Please design the body of a belt-driven linear axis, 300 a year. Datum: middle of the underside, y across, z up.

- End plates stand 540 mm apart. Each brings M12 screws at y ±28, z 13 and y ±40, z 111, reaching 21 mm in, and 6 mm dowels at y ±74.5, z 124, reaching 10 mm in. They squeeze the body with 11 kN.
- Two rails, 28 wide, sit at z 135 on y ±61, located by their inner sides. Their M8 screws enter steel strips 15 × 8, whose tops lie 7 mm under the seat, and end 16 mm under it.
- A belt 50 wide returns lengthwise between z 76.7 and 81.2. Its loose end is pushed through unseen.
- Moving parts pass above at z 141.
- Machine brackets need 160 mm width and M8 nuts for 10 mm slots, at the sides and below.

The carriage presses on the rails with 16 kN. The hall is dry and dusty.

Everything that runs lengthwise can come from one section, so I extrude it in 6063-T6, saw it to 540 mm and anodise it. Outer walls are 3 mm and ribs 2.5 mm.

The belt gets a closed channel, 55 × 11 mm with its floor at z 75. That leaves 2.5 mm beside the belt and 1.7 mm under it, and the floor guides the loose end. Slanted ribs tie the channel's corners to the lower side slots and upper screw bosses.

Both rail seats are milled in one clamping, so they share a plane. The deck between them rises 3 mm as a shoulder for the rails' inner sides and stays 3 mm under the moving parts. Below each seat, a 16 × 10 mm room holds the steel strip under a 7 mm lip.

The M12 cores are part of the section and are tapped 26 mm deep. Two T-slots in each side and two underneath have 10.2 mm mouths. Dowel holes are reamed to 5.98 mm for a press fit.

CAD program (CadQuery, mm):

```python
"""Beam."""

import math
import cadquery as cq

CORE = {3: 2.5, 4: 3.3, 5: 4.2, 6: 5.0, 8: 6.8, 10: 8.5, 12: 10.2}  # tap drills
CLEAR = {3: 3.4, 5: 5.5, 6: 6.6, 8: 9.0, 12: 13.5}  # ISO 273, medium
DRILL_POINT = 118
LEAD_IN = 0.5  # chamfer at the mouth of every fit
DOWEL_DEEP = 11
DOWEL_PRESS = 5.98
BEAM_L, BEAM_W, BEAM_H = 540, 160, 135
WALL, RIB = 3, 2.5
EDGE_R, ROOM_R = 0.8, 1.5  # corners of the section, outside and in the chambers
SLOT_MOUTH, SLOT_LIP, SLOT_W, SLOT_DEEP = 10.2, 4.5, 20, 13.5  # profile slot 10, for drop-in and hammer nuts M8: the end plates shut its ends
SIDE_SLOTS_Z = (40, 95)
FOOT_SLOT_Y = 50
DECK_W = 88  # top wall between the rails
CHANNEL_W, CHANNEL_H, CHANNEL_Z = 55, 11, 75  # return channel; its floor leads the belt's loose end as it is pushed through
CORE_HOLES = ((28, 13), (40, 111))  # M12 for the end plates, y and z
CORE_BOSS, CORE_THREAD = 18, 26
SHOULDER_H = 3  # datum for the rail's inner side
DECK_Z = BEAM_H + SHOULDER_H
BEAM_DOWEL = (74.5, 124)  # y and z
STRIP_LIP, STRIP_ROOM_W, STRIP_ROOM_H = 7, 16, 10  # slot for the steel strip under each rail
RAIL_Y = 61
RAIL_W = 28
BOTH = (-1, 1)


def turned(*points):
    """The solid that an outline of (radius, z) sweeps about z."""
    return cq.Workplane("XZ").polyline(points).close().revolve(360, (0, 0, 0), (0, 1, 0))


def point(d):
    return d / 2 / math.tan(math.radians(DRILL_POINT / 2))


def socket(d, deep):
    """Reamed right down to the drill's point."""
    return turned((0, 0), (d / 2 + LEAD_IN, 0), (d / 2, -LEAD_IN), (d / 2, -deep), (0, -deep - point(d)))


def facing(at, normal):
    """A place on a face, with z out of the metal."""
    return cq.Location(cq.Plane(at, (0, 1, 0), normal))


def pair(x, y):
    return [(-x, y), (x, y)]


def place(x, y, angle=0):
    return cq.Location((x, y, 0), (0, 0, 1), angle)


CORE_AT = [at for y, z in CORE_HOLES for at in pair(y, z)]


def beam_section():
    """The extrusion: the belt's return channel, ribbed to the outer walls, with six T-slots and two rail slots."""
    half, datum = BEAM_W / 2, RAIL_Y - RAIL_W / 2
    strip_floor = BEAM_H - STRIP_LIP - STRIP_ROOM_H
    slots = [*(place(half, z, 90) for z in SIDE_SLOTS_Z), place(FOOT_SLOT_Y, 0)]
    room_w, room_h = half - WALL - RIB / 2, DECK_Z - 2 * WALL
    rooms = (
        cq.Sketch()
        .push([(RIB / 2 + room_w / 2, WALL + room_h / 2)])
        .rect(room_w, room_h)
        .push([(0, CHANNEL_Z + CHANNEL_H / 2)])
        .rect(CHANNEL_W + 2 * RIB, CHANNEL_H + 2 * RIB, mode="s")
        .push([at * place(0, (SLOT_DEEP + WALL) / 2) for at in slots])
        .rect(SLOT_W + 2 * WALL, SLOT_DEEP + WALL, mode="s")
        .push([(DECK_W / 2 + half / 2, strip_floor - WALL + half / 2)])
        .rect(half, half, mode="s")
        .push(CORE_HOLES)
        .circle(CORE_BOSS / 2, mode="s")
        # roots of the screw bosses
        .push([(CORE_HOLES[0][0] + CORE_BOSS / 6, (SLOT_DEEP + WALL) / 2)])
        .rect(CORE_BOSS, SLOT_DEEP + WALL, mode="s")
        .push([place(*CORE_HOLES[1], 45) * place(CORE_BOSS / 2, 0)])
        .rect(CORE_BOSS, 2 * CORE_BOSS / 3, mode="s")
    )
    for root, (y, z) in ((CHANNEL_Z + CHANNEL_H, CORE_HOLES[1]), (CHANNEL_Z, (half - SLOT_DEEP, SIDE_SLOTS_Z[0]))):  # slanted ribs, from the channel's corners
        length = math.hypot(y - CHANNEL_W / 2, z - root)
        angle = math.degrees(math.atan2(z - root, y - CHANNEL_W / 2))
        rooms = rooms.push([place(CHANNEL_W / 2, root, angle) * place(length / 2, 0)]).rect(length, RIB, mode="s")
    rooms = (
        rooms.clean()
        .reset()
        .vertices()
        .filter(lambda v: all(math.dist((v.X, v.Y), (CHANNEL_W / 2, z)) > 2 * RIB for z in (CHANNEL_Z, CHANNEL_Z + CHANNEL_H)))
        .fillet(ROOM_R)
        .reset()
    )
    section = (
        cq.Sketch()
        .polygon([(0, 0), (half, 0), (half, BEAM_H), (datum, BEAM_H), (datum, DECK_Z), (0, DECK_Z), (0, 0)])
        .push([at * place(0, SLOT_LIP / 2) for at in slots])
        .rect(SLOT_MOUTH, SLOT_LIP, mode="s")
        .push([at * place(0, (SLOT_LIP + SLOT_DEEP) / 2) for at in slots])
        .rect(SLOT_W, SLOT_DEEP - SLOT_LIP, mode="s")
        .push([(RAIL_Y, strip_floor + STRIP_ROOM_H / 2)])
        .rect(STRIP_ROOM_W, STRIP_ROOM_H, mode="s")
        .push([(RAIL_Y, strip_floor + BEAM_H / 2)])
        .rect(CLEAR[8], BEAM_H, mode="s")
        .clean()
        .reset()
        .vertices()
        .filter(lambda v: v.X > 0 and v.Y < BEAM_H - STRIP_LIP - 1)
        .fillet(EDGE_R)
        .reset()
    )
    end = cq.Workplane("YZ", origin=(-BEAM_L / 2, 0, 0))
    channel = (
        cq.Workplane("XY")
        .box(BEAM_L, CHANNEL_W, CHANNEL_H, centered=(True, True, False))
        .edges("|X")
        .fillet(EDGE_R)
        .translate((0, 0, CHANNEL_Z))
    )
    return (
        end.placeSketch(section)
        .extrude(BEAM_L)
        .cut(end.placeSketch(rooms).extrude(BEAM_L, combine=False))
        .mirror("XZ", union=True)
        .cut(channel)
        .cut(end.pushPoints(CORE_AT).circle(CORE[12] / 2).extrude(BEAM_L, combine=False))
    )


beam = beam_section()
dowel_hole = socket(DOWEL_PRESS, DOWEL_DEEP).val()
for end in BOTH:
    beam = beam.cut(
        cq.Workplane("YZ", origin=(end * BEAM_L / 2, 0, 0))
        .pushPoints(CORE_AT)
        .circle(12 / 2)
        .extrude(-end * CORE_THREAD)
    )
    for y, z in pair(*BEAM_DOWEL):
        beam = beam.cut(cq.Workplane(obj=dowel_hole.moved(facing((end * BEAM_L / 2, y, z), (end, 0, 0)))))

result = beam
```
